The aircraft stands on two level skids, carbon tubes of 25 outside diameter with open ends. Each end needs a foot that keeps the tube at least 10 off the ground and softens the landing.

From its end, the datum, the tube is free for 165 before the next fitting. At rest, with the cargo on the ground, a foot carries 160 N. When two feet touch first, each takes twice that, at a sink rate of 1 m/s. It must stay on when the skid scrapes over gravel or concrete, and a crew should be able to replace it by hand. It sees sun, ozone, water and -10 to +40 °C. Plan for 400 a year.

Softness, grip and weather together point to EPDM, which stands ozone and stays elastic at -10 °C. The foot is a plain sleeve, pressed in a two-part mould round a mandrel.

The outside diameter is 48 as moulded and about 49 on the tube, so the tube hangs about 12 above the ground and that depth of rubber softens the landing. It is 80 long, under half of the free length, and spreads the load along the thin carbon.

The bore is 23. Pushed on, it stretches by 2 and holds by its own grip, so that there is no screw to lose or to drill for. A stretch of only 0.4 would be too weak for a scrape. In EPDM of about 4 MPa, 0.4 squeezes the tube with some 185 N, and a moulding tolerance of 0.35 can take most of that. With water in the bore (friction 0.3) and 320 N on the foot, it holds 0.3 x (185 + 320) = 150 N, while concrete (friction 0.8) drags with 255 N.

A stretch of 2 squeezes with about 1000 N and holds 0.3 x (1000 + 320), or some 400 N, wet. If the tolerance takes 0.35 of it, the foot still squeezes with about 840 N and holds some 350 N. With soapy water in the bore, a crew can still push the foot on and pull it off by hand.

Two grooves, 3.5 wide and 3 deep, run round the outside at thirds of the length. Outer edges are rounded to 1.2.

The model, in FreeCAD:

```python
"""Foot. Rubber sleeve with two grooves, pushed on the skid."""

import FreeCAD as App
import Part
from FreeCAD import Vector
from math import sqrt

SKID_D = 25
FOOT_D, FOOT_L, FOOT_GRIP, FOOT_GROOVE_W, FOOT_GROOVE_DEPTH = 48, 80, 2, 3.5, 3
FILLET_R = 1.2

outer_r = FOOT_D / 2
bore_r = (SKID_D - FOOT_GRIP) / 2
fillet_x = outer_r - FILLET_R
fillet_mid = FILLET_R / sqrt(2)
groove_r = FOOT_GROOVE_W / 2
groove_x = outer_r - FOOT_GROOVE_DEPTH + groove_r
groove_1, groove_2 = [FOOT_L * k / 3 for k in (1, 2)]


def line(a, b):
    return Part.LineSegment(Vector(a[0], 0, a[1]), Vector(b[0], 0, b[1])).toShape()


def arc(a, mid, b):
    return Part.Arc(*[Vector(x, 0, z) for x, z in (a, mid, b)]).toShape()


def land(bottom, top):
    """Outer face with rounded corners, from bottom to top."""
    low, high = bottom + FILLET_R, top - FILLET_R
    return [
        arc((fillet_x, bottom), (fillet_x + fillet_mid, low - fillet_mid), (outer_r, low)),
        line((outer_r, low), (outer_r, high)),
        arc((outer_r, high), (fillet_x + fillet_mid, high + fillet_mid), (fillet_x, top)),
    ]


def groove(z):
    """Groove with a round bottom, centred on height z."""
    low, high = z - groove_r, z + groove_r
    return [
        line((fillet_x, low), (groove_x, low)),
        arc((groove_x, low), (groove_x - groove_r, z), (groove_x, high)),
        line((groove_x, high), (fillet_x, high)),
    ]


section = [
    line((bore_r, FOOT_L), (bore_r, 0)),
    line((bore_r, 0), (fillet_x, 0)),
    *land(0, groove_1 - groove_r),
    *groove(groove_1),
    *land(groove_1 + groove_r, groove_2 - groove_r),
    *groove(groove_2),
    *land(groove_2 + groove_r, FOOT_L),
    line((fillet_x, FOOT_L), (bore_r, FOOT_L)),
]

profile = Part.Face(Part.Wire(section))
foot = profile.revolve(Vector(0, 0, 0), Vector(0, 0, 1), 360)

result = foot
Part.show(result)
```
